This lid closes the hollow body of an underwater gripper, brings water in and lets air out. Ten are needed a year. Positions are from the middle of its underside.

- The body's flange is 94 × 36 mm and 9 mm thick. Round its 29 × 11 mm mouth stands a round-ended rim, 31.4 × 13.4 mm and 1.5 high.
- M2 × 20 screws pass through flange and lid at (±44, ±15) into nuts 1.6 mm high. M2 bolts pass at (±11, ±15).
- A rod's foot, 4 mm thick, sits on top and is held by M2 × 10 screws at (±6, ±15).
- One water fitting goes on each short end: an M5 stud 7 mm long, with a 4 × 1 O-ring on a neck 4 mm thick and 2 mm long.
- The joint to the body is sealed by an O-ring of 30 mm bore and 1.5 mm cord.
- Pressure is 75 kPa, 130 kPa briefly, in sea water.
- The operator must see trapped air.

Seeing the air calls for a clear material, and cast acrylic mills cleanly and stands sea water. At 9 mm, lid, flange and nut take 19.6 mm of the 20 mm corner screws.

A chamber of 32 × 14 mm, 6.5 deep, fits over the body's rim and collects air. It leaves a 2.5 mm roof, with its corners rounded R2. A 3 mm gallery joins it to both ends. Drilled from each end, it needs only 31 mm of depth to reach the chamber.

The O-ring groove is 1.15 mm deep, which squeezes the cord by 23%. Each port has a 5.5 mm gland that squeezes the fitting's O-ring by a quarter. The gland's mouth opens to 6.3 mm, wider than the 6 mm ring, so the ring isn't cut on the way in. The foot's screws go into tapped holes. Four further clearance holes are left empty.

The model, in CadQuery:

```python
"""Lid."""

import math
import cadquery as cq

SCREW_D, SCREW_CORE, SCREW_CLEAR = 2, 1.6, 2.4
TAP_DEPTH = 7.2
PLATE_L, PLATE_W, PLATE_R = 94, 36, 3
FLANGE_T = 9
ROW_Y, CORNER_X, SPARE_X, BOLT_X, FOOT_SCREW_X = 15, 44, 33.5, 11, 6
LID_T = 9
CHAMBER_L, CHAMBER_W, CHAMBER_H, CHAMBER_R = 32, 14, 6.5, 2
GALLERY_D = 3
SEAL_L = 38
SEAL_W = 20
GROOVE_W, GROOVE_H = 2.1, 1.15
PORT_D = 5
PORT_CORE = 4.2
PORT_TAP, PORT_DRILL = 8.5, 11
GLAND_D, GLAND_L, GLAND_MOUTH = 5.5, 2, 6.3  # for the O-ring 4 x 1 on a luer port's stud; the mouth is wider than the ring
GLAND_LEAD = (GLAND_MOUTH - GLAND_D) / 2
LID_Z = FLANGE_T
GALLERY_Z = LID_Z + LID_T / 2
LUER_PORTS = [cq.Location((side * PLATE_L / 2, 0, GALLERY_Z), (0, side * 90, 0)) for side in (-1, 1)]


def four(x):
    """Two holes in each of the two rows along the plates' long edges."""
    return [(i * x, j * ROW_Y) for j in (-1, 1) for i in (-1, 1)]


def cone(d):
    """The height of a 118 degree drill point."""
    return d / 2 / math.tan(math.radians(59))


def drilled(d, depth, tap_d=0, tap_depth=0):
    """The solid of a drilled hole that goes down from z = 0, with its thread and the drill's point."""
    mouth = [(tap_d / 2, 0), (tap_d / 2, -tap_depth), (d / 2, -tap_depth)] if tap_d else [(d / 2, 0)]
    return (
        cq.Workplane("XZ")
        .polyline([(0, 0), *mouth, (d / 2, -depth), (0, -depth - cone(d))])
        .close()
        .revolve(360, (0, 0), (0, 1))
        .val()
    )


port, gland = drilled(PORT_CORE, PORT_DRILL, PORT_D, PORT_TAP), drilled(GLAND_D, GLAND_L)
gland_lead = cq.Solid.makeCone(GLAND_D / 2, GLAND_MOUTH / 2, GLAND_LEAD, pnt=cq.Vector(0, 0, -GLAND_LEAD))

lid = (
    cq.Workplane("XY")
    .rect(PLATE_L, PLATE_W)
    .extrude(LID_T)
    .edges("|Z")
    .fillet(PLATE_R)
)
clear_holes = (
    cq.Workplane("XY")
    .pushPoints([*four(CORNER_X), *four(SPARE_X), *four(BOLT_X)])
    .circle(SCREW_CLEAR / 2)
    .extrude(LID_T)
)
core_holes = cq.Workplane("XY").pushPoints(four(FOOT_SCREW_X)).circle(SCREW_CORE / 2).extrude(LID_T)
threads = (
    cq.Workplane("XY", origin=(0, 0, LID_T))
    .pushPoints(four(FOOT_SCREW_X))
    .circle(SCREW_D / 2)
    .extrude(-TAP_DEPTH)
)
lid = lid.cut(clear_holes).cut(core_holes).cut(threads)

# Chamber: air gathers here and leaves by the bleed port
chamber = (
    cq.Workplane("XY")
    .slot2D(CHAMBER_L, CHAMBER_W)
    .extrude(CHAMBER_H)
    .faces(">Z")
    .edges()
    .fillet(CHAMBER_R)
)
groove = (
    cq.Workplane("XY")
    .slot2D(SEAL_L + GROOVE_W, SEAL_W + GROOVE_W)
    .slot2D(SEAL_L - GROOVE_W, SEAL_W - GROOVE_W)
    .extrude(GROOVE_H)
)
lid = lid.cut(chamber).cut(groove)

# Gallery, with a tapped port at each end
gallery = (
    cq.Workplane("YZ", origin=(0, 0, LID_T / 2))
    .circle(GALLERY_D / 2)
    .extrude(PLATE_L / 2, both=True)
)
lid = lid.cut(gallery)
for place in LUER_PORTS:
    for tool in (port, gland, gland_lead):
        lid = lid.cut(cq.Workplane(obj=tool.moved(cq.Location((0, 0, -LID_Z)) * place)))

result = lid
```
